This pipe brings cooling water from the rear wall of a plasma cleaner to its vacuum chamber. Mains and RF circuits stand nearby, and a drip must not reach them.

Datum: the pipe's front end, in a union for 8 mm tube; measures run to the rear and to the left.

- The rear end sits in a bulkhead union for 8 mm tube, 213 behind and 40 left, at the same height. Each union takes 16 of straight tube.
- A valve block stands in the way from 143 behind onward. Its left side is 2 left of the datum, and it reaches well above and below the pipe.
- The floor of an RF box lies 15.5 above the pipe's axis, as far back as 117.
- The base has drain holes only near the two unions.
- Water at 20 °C, 1 L/min, at most 3 bar.
- Yearly quantity: 120.

A straight run would strike the valve block, so the pipe has to step 40 to the left before it gets there. It is bent from one length of drawn tube. An elbow fitting would add joints halfway, where the base has no drain.

- **The step:** it begins 76 behind the front end and is complete at about 130, some 13 before the block. Past that point the pipe runs 34 clear of the block's side.
- **Two bends of 45°, radius 16:** they turn the water less than two right angles would, and the pipe stays in one plane, so it keeps 11.5 under the RF box throughout.
- **Straight ends of 76 and 83:** far more than the 16 in each union, so the nuts can slide back on the pipe.
- **Tube 8 × 1 in 316L:** it does not rust, and compression ferrules grip it well. At 3 bar the wall carries 0.3 × 6 / 2 = 0.9 MPa.

The part in FreeCAD (millimetres):

```python
"""Water feed pipe."""

import math

import FreeCAD as App
import Part
from FreeCAD import Vector

CASE = 500
PANEL_SET_BACK = 2
PANEL_OUT = CASE / 2 - PANEL_SET_BACK
WATER_D = 8
WATER_WALL = 1
WATER_BEND = 16
WATER_SPREAD = 40
WATER_UNION_Y = 15
WATER_JOG_Y = 104
UNION_WEB = 12
BULKHEAD_STOP = PANEL_OUT - 14  # where tubes end in the rear unions
FLOW_SWITCH_L = 58


def water_path(side):
    """The middle line of the feed pipe (left) or the return pipe (right), which ends at the flow switch."""
    start, end = WATER_UNION_Y + UNION_WEB / 2, BULKHEAD_STOP - FLOW_SWITCH_L * (side > 0)
    jog = WATER_JOG_Y - start
    return [
        Vector(0, 0, 0),
        Vector(0, jog, 0),
        Vector(side * WATER_SPREAD, jog + WATER_SPREAD, 0),
        Vector(side * WATER_SPREAD, end - start, 0),
    ]


def rounded_path(points, radius):
    """A wire through the points, with an arc at each inner corner."""
    edges = []
    last = points[0]
    for before, corner, after in zip(points, points[1:], points[2:]):
        u = (before - corner).normalize()
        v = (after - corner).normalize()
        half = u.getAngle(v) / 2
        setback = radius / math.tan(half)
        arc_start = corner + u * setback
        arc_end = corner + v * setback
        arc_middle = corner + (u + v).normalize() * (radius / math.sin(half) - radius)
        edges.append(Part.makeLine(last, arc_start))
        edges.append(Part.Arc(arc_start, arc_middle, arc_end).toShape())
        last = arc_end
    edges.append(Part.makeLine(last, points[-1]))
    return Part.Wire(edges)


points = water_path(-1)
d = WATER_D
wall = WATER_WALL
radius = WATER_BEND

path = rounded_path(points, radius)


def rod(diameter):
    """A solid round bar along the path."""
    profile = Part.Wire(Part.makeCircle(diameter / 2, points[0], points[1] - points[0]))
    return path.makePipeShell([profile], True, False)


tube = rod(d).cut(rod(d - 2 * wall))

result = tube
Part.show(result)
```
